A taping head has two plates 18 mm apart, with the tape's middle plane halfway. This one carries the head. In mm: x toward the robot, y sideways, z up from the tape's middle.

- Neck: its face is at z -17.5, with two M5 screws at (7.5, ±12.5) and a 4 mm dowel at (7.5, 0).
- Pressure roller: 27.6 long, on an 8 mm pin at (-69, 0), loaded with 100 N along x. A knife carrier 26 wide slides beside it.
- Knife block: M3 screws at (-36, 19) and (-41, 44).
- Air cylinder: 30 x 25, 25 high, centred at (30, 1), its 30 mm side 35 degrees from x toward y, with two M3 screws.
- Three 5 mm posts: (2.5, -33), (73, 15.8), (30, 43.5).
- Swinging arm: 8 mm pin at (-11, 26) in a bush 10 across and 6 long. Its side plates pass outside, 15.2 from the tape's middle. A 7 mm post joins them through a notch in this plate's outline, and swings from (8, 32.5) to (8.9, 23.4).
- Four 3 mm hoses come up near (45, 25).
- 100 a year.

The gap and the neck's face fix the thickness: 17.5 - 9 = 8.5 mm. Several neighbours need more room than that leaves, so the plate gets pockets from both sides.

Inside, the nose is cut 5 mm deep. With the other plate cut alike, that opens 28 mm for the 27.6 mm roller and the 26 mm knife carrier. The air cylinder is 25 mm high and needs a bed 3.5 mm deep, which also holds it square. Outside, the arm's area is sunk 2.5 mm. The side plate then runs 0.2 mm off the metal, and the 6 mm left there is just the bush's length.

Posts and roller pin stand in shallow seats, so their screws need not locate them. All screws from below are countersunk, because the arm and the deck pass close by. The neck screws press on the inner face.

I mill it from 6061 plate: outside and outline first, then the inner pockets. There is one more M4 hole beside the roller.

CAD program (build123d, mm):

```python
"""Lower head plate."""

from build123d import *

CLEAR = {3: 3.4, 4: 4.5, 5: 5.5, 6: 6.6, 8: 9}
SUNK_HEAD = 2.24  # ISO 10642: head over thread diameter
LEAD_IN = 0.4
TIGHT = 0.02
DOWEL_D = 4
FRONT_T = 15
NECK_SCREWS = [(FRONT_T / 2, -12.5), (FRONT_T / 2, 12.5)]
NECK_DOWEL = (FRONT_T / 2, 0)
GROMMET_D = 6
DECK_TURN = -55
KNIFE_HOSE = (33, 33)
VACUUM_HOSE = (43, 33)
FEED_HOSE_B = 29
PLATE_T, HEAD_GAP = 8.5, 18
HEAD_OUTLINE = [(2.5, -39.5, 4), (81, 15.5, 3), (30, 50, 4), (22, 45, 4), (13.5, 36, 4), (13.5, 19.4, 4.5), (3.5, 19.4, 4.5), (3.5, 46, 4),
                (9.5, 53.5, 3), (-25, 70, 4), (-42, 58, 10), (-53, 41, 10), (-53, 8, 2.5), (-73, 8, 6), (-78.5, -3, 8), (-66, -18.5, 5), (-34, -18.5, 6)]
HEAD_CHAMFER, NOSE_RELIEF, CHEEK_RELIEF = 0.8, 5, 2.5
HEAD_POSTS = [(2.5, -33), (73, 15.8), (30, 43.5)]
PRESS_AT = (-69, 0)
PIN_D = 8
PIVOT_BUSH_D = 10
HEAD_POST_D = 5
HEAD_POST_SEAT, ROLLER_PIN_SEAT = 2, 0.8
SPARE_HOLE = (-62, -11)
PIVOT = (-11, 26)
TAIL_POST = (8, 32.5)
KNIFE_GUIDE_SCREWS = [(-36, 19), (-41, 44)]
FEED_BACK = 26
FEED_SCREW_B = 12.5
FEED_W, FEED_T, FEED_L, FEED_PORTS = 30, 25, 25, (-4.5, -16.5)
FEED_SUNK = (FEED_T - HEAD_GAP) / 2
SUB = Mode.SUBTRACT
DOWN = (Align.CENTER, Align.CENTER, Align.MAX)
FLIP = Rot(180, 0, 0)


def point(frame, *at):
    return tuple((frame * Pos(*at)).position)


def plan(frame, u, v, *radius):
    return (*point(frame, u, v)[:2], *radius)


FEED = Pos(*TAIL_POST) * Rot(0, 0, DECK_TURN)
HEAD_HOSES = [KNIFE_HOSE, VACUUM_HOSE, *[plan(FEED, FEED_BACK - z, FEED_HOSE_B) for z in FEED_PORTS]]


def outline(*corners):
    """A polygon through (x, y) or (x, y, corner radius)."""
    with BuildSketch(mode=Mode.PRIVATE) as sketch:
        points = [c[:2] for c in corners]
        turning = sum(p[0] * q[1] - p[1] * q[0] for p, q in zip(points, points[1:] + points[:1]))
        Polygon(*(points if turning > 0 else points[::-1]), align=None)
        for corner in corners:
            if len(corner) == 3:
                fillet(sketch.vertices().sort_by_distance((*corner[:2], 0))[0], corner[2])
    return sketch.sketch


def bored(d, depth):
    Cylinder(d / 2, depth, align=DOWN, mode=SUB)


def seat(d, depth):
    """A fitted bore with a lead-in."""
    bored(d, depth)
    Cone(d / 2, d / 2 + LEAD_IN, LEAD_IN, align=DOWN, mode=SUB)


def countersunk(d, depth, sunk=0):
    r = SUNK_HEAD * d / 2 + sunk
    bored(CLEAR[d], depth)
    Cone(CLEAR[d] / 2, r, r - CLEAR[d] / 2, align=DOWN, mode=SUB)


def on_top(z, *places):
    return [Pos(*p, z) for p in places]


def below(z, *places):
    return [Pos(*p, z) * FLIP for p in places]


def head_plate(s):
    """What both head plates share; z = 0 is the inner face, and s is the side on which the metal lies."""
    def outside(*places):
        return (on_top if s > 0 else below)(s * PLATE_T, *places)

    def inside(depth, *places):
        return (below if s > 0 else on_top)(s * depth, *places)

    with BuildPart() as part:
        extrude(outline(*HEAD_OUTLINE), s * PLATE_T)
        chamfer(part.edges().group_by(Axis.Z)[-1 if s > 0 else 0], HEAD_CHAMFER)
        extrude(outline((-34, -25), (-37, -11, 12), (-46.7, 5, 12), (-46.7, 32, 4.5), (-90, 32), (-90, -25)), s * NOSE_RELIEF, mode=SUB)
        arm_room = outline((-60, 32), (-47, 49.5, 6), (-40, 50.5, 6), (-18.5, 38, 4), (-16, 26), (-4, 22), (0.5, 21.5), (5, 16.9, 6), (16, 16.9, 6.5), (16, 80), (-60, 80))
        extrude(Pos(0, 0, s * PLATE_T) * arm_room, -s * CHEEK_RELIEF, mode=SUB)
        with Locations(*outside(PIVOT)):
            bored(15.5, CHEEK_RELIEF)
            bored(PIVOT_BUSH_D - TIGHT, PLATE_T)
        with Locations(*outside(*HEAD_POSTS, *KNIFE_GUIDE_SCREWS)):
            countersunk(3, PLATE_T)
        with Locations(*outside(PRESS_AT, SPARE_HOLE)):
            countersunk(4, PLATE_T)
        with Locations(*inside(0, *HEAD_POSTS)):
            seat(HEAD_POST_D + 0.1, HEAD_POST_SEAT)
        with Locations(*inside(NOSE_RELIEF, PRESS_AT)):
            bored(PIN_D, ROLLER_PIN_SEAT)
        with BuildSketch():
            with Locations(FEED * Pos(FEED_BACK + FEED_L / 2, 0)):
                RectangleRounded(FEED_L + 5, FEED_W + 0.2, 2.25)
        extrude(amount=s * (FEED_SUNK + 0.3 * (s > 0)), mode=SUB)  # the feed cylinder's bed
    return part.part


FEED_SCREWS = [plan(FEED, FEED_BACK + FEED_L / 2, b) for b in (-FEED_SCREW_B, FEED_SCREW_B)]

plate = head_plate(-1)
with BuildPart() as part:
    add(plate)
    with Locations(*NECK_SCREWS):
        bored(CLEAR[5], PLATE_T)
    with Locations(*on_top(0, *HEAD_HOSES), *below(-PLATE_T, *HEAD_HOSES)):
        seat(GROMMET_D, PLATE_T)
    with Locations(*below(-PLATE_T, NECK_DOWEL)):
        seat(DOWEL_D + TIGHT, PLATE_T)
    with Locations(*below(-PLATE_T, *FEED_SCREWS)):
        countersunk(3, PLATE_T)

result = part.part
```
